- Corner post of a welded stand that carries a palletizing robot 1.5 m above the floor.
- Heights from the floor: it stands on a foot plate whose top is at 20 mm and ends under a top plate at 1,472 mm.
- Beams 140 mm square butt against two adjacent faces, centred at 130 and 1,402 mm. 70 mm square braces meet the same faces, at about 1,070 mm on one and 1,140 mm on the other.
- Post centres are 1,120 by 760 mm apart.
- Load per post: about 30 kN down when both shoulder drives pull their peak, and 4.4 kN sideways from the peak swing torque of 12 kN m.
- Indoors, painted. All joints are closed all round.
- 1,600 a year.

The post is a plain length of square tube, 1,452 mm long, which is the room between foot plate and top plate. I take 140 mm so that its faces are as wide as the beams that butt on them, and the stand needs no packing pieces.

The wall is 10 mm. Sideways, 4.4 kN over half of the 0.9 m between sill and brace makes 2 kN m. On a section modulus of about 200 cm³ that is 10 MPa, and 30 kN down adds 6 MPa. S235 has ample strength, so the section is there for stiffness under a machine that starts and stops all day.

The tube is sawn square at both ends. A 10 mm hole at mid-length lets hot air out while the ends are welded shut.

CAD program (FreeCAD, mm):

```python
"""Leg. It lies along +X: its foot is at x = 0, 20 mm above the floor, and its top at x = 1452."""

import FreeCAD as App
import Part
from FreeCAD import Vector

STAND_HEIGHT = 1500
TUBE, TUBE_WALL, TUBE_R = 140, 10, 15
VENT_D = 10
SEAT_PLATE = 28
FOOT_PLATE = 20
LEG_LENGTH = STAND_HEIGHT - SEAT_PLATE - FOOT_PLATE


def prism(size, r, start, end):
    bar = Part.makeBox(end - start, size, size, Vector(start, -size / 2, -size / 2))
    corners = [e for e in bar.Edges if e.BoundBox.XLength > (end - start) / 2]
    return bar.makeFillet(r, corners)


def box_tube(size, thickness, r, start, end):
    outside = prism(size, r, start, end)
    inside = prism(size - 2 * thickness, r - thickness, start - 1, end + 1)
    return outside.cut(inside)


def vent(length, size, thickness):
    return Part.makeCylinder(VENT_D / 2, thickness + 2, Vector(length / 2, size / 2 - thickness - 1, 0), Vector(0, 1, 0))


length = LEG_LENGTH

piece = box_tube(TUBE, TUBE_WALL, TUBE_R, 0, length)
piece = piece.cut(vent(length, TUBE, TUBE_WALL))

result = piece
Part.show(result)
```
